Design the box for a satellite's battery; one a year. The pack must stay at 5 °C while the floor it stands on and the walls around it sink to -20 °C, with a 2 W heater.

Datum is the centre of the mounting pattern. The floor has four M3 threads at (±76, ±30). Insulating washers, 7 mm across and 2 mm thick, go below and above whatever the screws hold.

The pack's two soft cradles are 128 mm long in x and 23.6 mm high, and want 0.4 mm of squeeze in height. In y the cells and circuit take 70.6 mm, and foam pads at the two ends need 4.4 mm together. The six cells' middle lies at x = 0, y = -2.5, at a pitch of 21 mm in x. The pack slides in from above and must come out again. Loaded, the box weighs 0.56 kg and sees 53 g at launch.

Heat decides the finish. The heater allows a loss of 2 / 25 = 0.08 W/K, so the box touches the floor only through the washers. It keeps a bright, clear conversion coat, because paint or anodising would radiate more.

It is milled from solid 6061. The cavity is 128.4 x 75 x 23.2 mm, so a flat lid gives the cradles their squeeze and the two long walls press the foam. A 1 mm chamfer round the mouth leads the foam in.

The long walls and the floor are 2 mm. The end walls are 6.8 mm, to hold the M3 threads for the lid. Outside them, 3 mm flanges reach 9 mm and take the washers clear of the walls. At 53 g the box pulls 291 N, or 73 N a screw.

Two 16 mm holes in the floor, under cells, let fingers push the pack out and let air escape in vacuum.

The model, in CadQuery:

```python
"""Battery box."""

import cadquery as cq

PITCH = {2: 0.4, 2.5: 0.45, 3: 0.5, 4: 0.7, 6: 1.0}  # ISO metric coarse
CLEAR = {2: 2.4, 2.5: 2.9, 3: 3.4, 4: 4.5, 6: 6.6}  # ISO 273 medium
PACK_PITCH = 21
PACK_Y = -2.5
BOX_ROOM, BOX_WALL, BOX_END, BOX_FLANGE, BOX_FLANGE_T = (128.4, 75, 23.2), 2, 6.8, 9, 3
BOX_R, BOX_LEAD, PUSH_D, PUSH_AT = 5.5, 1, 16, 1.5 * PACK_PITCH  # a lead-in for the cushions; finger holes that also vent the box
BOX_HOLES = (152, 60)
LID_HOLES = (135.2, 60)
BOX_H = BOX_WALL + BOX_ROOM[2]


def pair(point):
    return [(-point[0], point[1]), point]


def blind_threads(body, face, size, d, depth):
    """Blind tapped holes; the tap drill goes three pitches deeper."""
    for diameter, deep in [(d, depth), (d - PITCH[d], depth + 3 * PITCH[d])]:
        body = (
            body.copyWorkplane(face)
            .rect(*size, forConstruction=True)
            .vertices()
            .hole(diameter, deep)
        )
    return body


def block(w, h, z0, z1, r):
    return up(z0).rect(w, h).extrude(z1 - z0).edges("|Z").fillet(r)


def up(z):
    return cq.Workplane("XY", origin=(0, 0, z))


BOX_SIZE = (BOX_ROOM[0] + 2 * BOX_END, BOX_ROOM[1] + 2 * BOX_WALL)

box = (
    block(BOX_SIZE[0] + 2 * BOX_FLANGE, BOX_SIZE[1], 0, BOX_FLANGE_T, r=3)
    .union(block(*BOX_SIZE, 0, BOX_H, r=3))
    .cut(block(*BOX_ROOM[:2], BOX_WALL, BOX_H, r=BOX_R))
)
box = (
    box.faces(">Z")
    .edges(
        cq.selectors.BoxSelector(
            (-BOX_ROOM[0] / 2 - 1, -BOX_ROOM[1] / 2 - 1, BOX_H - 1),
            (BOX_ROOM[0] / 2 + 1, BOX_ROOM[1] / 2 + 1, BOX_H + 1),
        )
    )
    .chamfer(BOX_LEAD)
)
box = box.copyWorkplane(up(BOX_WALL)).pushPoints(pair((PUSH_AT, PACK_Y))).hole(PUSH_D, BOX_WALL)
box = (
    box.copyWorkplane(up(BOX_FLANGE_T))
    .rect(*BOX_HOLES, forConstruction=True)
    .vertices()
    .hole(CLEAR[3], BOX_FLANGE_T)
)
box = blind_threads(box, up(BOX_H), LID_HOLES, 3, 7)

result = box
```
